Here is the small half of a servo's first gear pair: it takes 46 mN m at stall from a wheel and passes it to the next one, at 5,000 rpm, in grease. It runs on a fixed hardened pin, 2 m6. Datum: the bush face on which it stands, heights up. The wheel that drives it is a 1 mm aluminium disc with a 3.3 H7 bore, from 0.05 to 1.05 up. The wheel that it drives is brass, 51 teeth, module 0.3, 20°, shift −0.4, 9.3 mm away, from 1.35 to 2.65 up. Another gear on the same pin begins at 2.95 and turns at a different speed. Yearly need: 50,000.

The centre distance gives 2 × 9.3 / 0.3 − 51 = 11 teeth. Shifted by +0.4 they escape undercutting. The tooth force is 46 / 1.65 = 28 N on a 1.3 mm face, roughly 200 MPa at the root, which half-hard brass bears, and brass runs well on a greased steel pin.

A hob can't cut teeth close beside a larger wheel, so the pinion is made on its own. It is hobbed over its full 2.8 mm, with the last 1.0 mm turned to a 3.33 mm stub. The stub's lands are pressed into the disc's 3.3 mm bore.

That press squeezes the thin wall, only 0.38 mm at the tooth roots, and closes the bore. I therefore ream it to 2.04 mm right through, so that it still turns freely under the stub. The length leaves 0.05 mm at the bush and 0.1 mm to the next gear. Both ends of the bore are bevelled.

The part in CadQuery (millimetres):

```python
"""First pinion, drawn upside down: z = 0 is its upper end, 2.85 above the bush face, and the stub, on top here, is next to the bush."""

from math import acos, cos, degrees, radians, sin, tan
import cadquery as cq

DECK_Z = 22.5
PRESSURE_ANGLE = 20
MESH_2 = dict(module=0.3, pinion=11, wheel=51, centres=9.3, shift=0.4, topping=0, backlash=0.02)


class Gear:
    def __init__(self, module, teeth, shift, topping, backlash):
        self.module = module
        self.teeth = teeth
        self.shift = shift
        self.topping = topping
        self.backlash = backlash


def involute(angle):
    return tan(angle) - angle


def pinion_of(mesh):
    return Gear(mesh["module"], mesh["pinion"], mesh["shift"], mesh["topping"], mesh["backlash"])


def tip_d(gear):
    return gear.module * (gear.teeth + 2 * (gear.shift + 1 - gear.topping))


def root_d(gear):
    return gear.module * (gear.teeth + 2 * (gear.shift - 1.25))


WHEEL_1_T = 1.0
WHEEL_2_T = 1.3
WHEEL_GAP = 0.3
END_PLAY, EDGE = 0.05, 0.1  # the end play is that of each thrust face
WIDE_END_PLAY = 0.1  # between this pinion and the next gear on its pin
BUSH_L = 1.45
BUSH_FLOOR = 0.5
BUSH_Z = DECK_Z + BUSH_FLOOR
GEAR_1_Z = BUSH_Z + BUSH_L + END_PLAY
GEAR_2_Z = GEAR_1_Z + WHEEL_1_T + WHEEL_GAP
OUTPUT_Z = GEAR_2_Z + WHEEL_2_T + WHEEL_GAP
WHEEL_1_BORE = 3.3
STUB_PRESS = 0.03
PINION_1_BORE = 2.04
PINION_1_L = OUTPUT_Z - WIDE_END_PLAY - GEAR_1_Z


def polar(radius, angle):
    return radius * cos(radians(angle)), radius * sin(radians(angle))


def half_section(*corners):
    """The section of a turned piece, from (diameter, z) corners."""
    return cq.Workplane("XZ").polyline([(d / 2, z) for d, z in corners]).close()


def half_tooth(gear, radius):
    """Half the angle that an involute tooth takes up at this radius."""
    pressure = radians(PRESSURE_ANGLE)
    roll = acos(min(1, gear.module * gear.teeth / 2 * cos(pressure) / radius))
    at_pitch = (2 * gear.shift * tan(pressure) - gear.backlash / gear.module) / gear.teeth
    return 90 / gear.teeth + degrees(at_pitch + involute(pressure) - involute(roll))


def tooth_gaps(gear):
    """All that the hob takes from round a gear; the first tooth points along +x."""
    module, teeth = gear.module, gear.teeth
    root, tip = root_d(gear) / 2, tip_d(gear) / 2 + module / 20
    start = module * teeth / 2 * cos(radians(PRESSURE_ANGLE))
    radii = [start + (tip - start) * (k / 4) ** 1.5 for k in range(5)]
    foot = half_tooth(gear, root)
    gaps = cq.Workplane("XY").circle(tip + module).moveTo(*polar(root, -foot))
    for k in range(teeth):
        middle = 360 * k / teeth
        rising = [polar(r, middle - half_tooth(gear, r)) for r in radii]
        falling = [polar(r, middle + half_tooth(gear, r)) for r in reversed(radii)]
        gaps = (
            gaps.lineTo(*rising[0])
            .spline(rising[1:], includeCurrent=True)
            .lineTo(*falling[0])
            .spline(falling[1:], includeCurrent=True)
            .lineTo(*polar(root, middle + foot))
            .threePointArc(polar(root, middle + 180 / teeth), polar(root, middle + 360 / teeth - foot))
        )
    return gaps.close()


gear = pinion_of(MESH_2)
length = PINION_1_L
stub_d = WHEEL_1_BORE + STUB_PRESS
stub_l = WHEEL_1_T
bore = PINION_1_BORE

pinion = half_section(
    (bore, EDGE), (bore + 2 * EDGE, 0), (tip_d(gear) - 2 * EDGE, 0), (tip_d(gear), EDGE), (tip_d(gear), length - stub_l),
    (stub_d, length - stub_l), (stub_d, length - EDGE), (stub_d - 2 * EDGE, length), (bore + 2 * EDGE, length),
    (bore, length - EDGE),
).revolve(360, (0, 0, 0), (0, 1, 0))

result = pinion.cut(tooth_gaps(gear).extrude(length))
```
